Two springs, one inside the other, push on this part in a tube beside a robot's arm, and a rod pulls it back against them. 300 a year, two in each robot.

- Tube bore: 95.6 mm.
- Outer spring: 72 mm inside, 92 outside, up to 2.6 kN. Inner spring: 53 inside, 68 outside, up to 1.5 kN. The load pulses with each cycle.
- A plastic guide cup lies between springs and part and keeps steel off the tube. Its floor is 3 mm thick with a 52 mm hole; its recess is 86.2 mm across and 8 mm deep.
- The inner spring must stay centred.
- The rod comes through the springs: 19.05 mm across, with an M10 thread 22 mm deep in its flat end.
- On the side away from the springs, a plate comes within 16 mm of the cup's floor. At least 5 mm must stay free before it.

The piston is a flange with a nose, turned from C45. The flange, 86 mm across and 9 mm thick, sits in the guide cup and presses on its floor, right behind both springs. The nose, 51 mm across, passes through the cup's hole and reaches into the inner spring, which it centres with 1 mm all round. A 2 mm chamfer leads it in.

Bending is greatest where the flange meets the nose. 2.6 kN acts 15.5 mm out and 1.5 kN about 5 mm out, together 48 N·m round a 160 mm circle. For 9 mm that is about 22 MPa.

The rod's end bears on the nose, and an M10 screw comes through an 11 mm hole from the other side. Its head sinks into an 18 mm counterbore, 10 mm deep, and ends flush, so 7 mm stay free before the plate. 14 mm of steel remains under the head.

CAD program (CadQuery, mm):

```python
"""Spring piston. +Z points away from the springs; z = 0 is the spring side of the guide cup's floor, so the flange sits on that floor at z = 3."""

import cadquery as cq

CLEAR = {4: 4.5, 5: 5.5, 6: 6.6, 8: 9, 10: 11, 12: 13.5, 16: 17.5, 20: 22}
COUNTERBORE = {6: 11, 8: 15, 10: 18, 12: 20, 16: 26, 20: 33}

PISTON_T = 12
PISTON_D = 86
PISTON_BOSS = 51
PISTON_NOSE = 12
PISTON_FLOOR = 2
GUIDE_FLOOR = 3

flange = (
    cq.Workplane("XY", origin=(0, 0, GUIDE_FLOOR))
    .circle(PISTON_D / 2)
    .extrude(PISTON_T - GUIDE_FLOOR)
    .edges("%CIRCLE")
    .chamfer(0.5)
)

boss = (
    cq.Workplane("XY", origin=(0, 0, -PISTON_NOSE))
    .circle(PISTON_BOSS / 2)
    .extrude(PISTON_NOSE + GUIDE_FLOOR)
    .faces("<Z")
    .edges()
    .chamfer(2)
)

result = (
    flange.union(boss)
    .faces(">Z")
    .workplane(origin=(0, 0, PISTON_T))
    .cboreHole(CLEAR[10], COUNTERBORE[10], PISTON_T - PISTON_FLOOR)
    .faces("<Z")
    .edges(cq.selectors.RadiusNthSelector(0))
    .chamfer(0.5)
)
```
